The nose of a rubber-mounted motor reaches through the back of a wafer bowl. It doesn't turn, but it trembles and never sits exactly in the middle. A flexible ring must close the gap round it.

- The bowl's back is 5 mm thick and has an 80 mm hole.
- The nose is 68 mm in diameter with a tapered tip. It begins 5 mm in front of the back plate and ends at a wide flange 4 mm behind it.
- The nose may lie or move 2 mm off centre in any direction, and 2 mm along its axis.
- The ring keeps in splashing deionized water and nitrogen at an estimated 0.1 kPa, at up to 80 °C. It is wiped with alcohol.
- It should pass on little of the motor's vibration.
- It is fitted by hand, without screws or glue.
- 120 are made a year, in one simple mould.

Pressure is almost nil here; movement is the problem. The ring is therefore a soft grommet that floats between nose and plate.

Its bore is moulded at 65.6 mm and stretches by 3.7% to grip the 68 mm nose. Two lips, 2 mm thick at root and tip and 1.6 mm between, reach out to 92 mm and lie on both faces of the plate. Moulded only 3.2 mm apart at their tips, they are spread by the 5 mm plate, 0.9 mm each, and keep pressing as the ring slides.

The groove's floor is 70.8 mm in diameter as moulded. Even when stretched it stays about 3.5 mm from the edge of the 80 mm hole, so 2 mm of offset doesn't bring it to bear. The lips cover 6 mm of plate and still seal then. Behind the plate the ring stands out 2 mm, which leaves the 2 mm of axial movement before the flange.

FKM withstands the heat and the alcohol. The ring is compression-moulded and stripped off the plate that forms its groove.

CAD program (build123d, mm):

```python
"""Bowl seal. Drawn as moulded. Its bore grips the motor's nose and its lips pinch the bowl's back; it slides 2 mm each way on both. The origin is on the axis, in the front face of the bowl's back plate, and Z points into the bowl."""

from build123d import *

BOWL_BACK_T = 5
SHAFT_HOLE_D = 80
COLLAR_NOSE_D = 68


def outline(points, radius=0, plane=Plane.XY):
    with BuildSketch(plane) as sketch:
        area = sum(a[0] * b[1] - b[0] * a[1] for a, b in zip(points, points[1:] + points[:1]))
        Polygon(*(points if area > 0 else points[::-1]), align=None)
        if radius:
            fillet(sketch.vertices(), radius)
    return sketch.sketch


def half_section(points):
    """The section of a turned piece, as (radius, depth below its face)."""
    return outline([(r, -depth) for r, depth in points], plane=Plane.XZ)


BOWL_SEAL_R, BOWL_SEAL_WALL, BOWL_SEAL_STRETCH, BOWL_SEAL_LIP, BOWL_SEAL_PINCH = 46, 2.6, 1.2, 2, 0.9
BOWL_SEAL_BORE_R = COLLAR_NOSE_D / 2 - BOWL_SEAL_STRETCH

root = BOWL_SEAL_BORE_R + BOWL_SEAL_WALL
lip = [(BOWL_SEAL_BORE_R, 1 - BOWL_SEAL_LIP), (BOWL_SEAL_BORE_R + 1, -BOWL_SEAL_LIP), (root, -BOWL_SEAL_LIP),
       (BOWL_SEAL_R, BOWL_SEAL_PINCH - BOWL_SEAL_LIP), (BOWL_SEAL_R, BOWL_SEAL_PINCH), (SHAFT_HOLE_D / 2, 0), (root, 0)]
with BuildPart() as seal:
    revolve(half_section(lip + [(r, BOWL_BACK_T - depth) for r, depth in reversed(lip)]))

result = seal.part
```
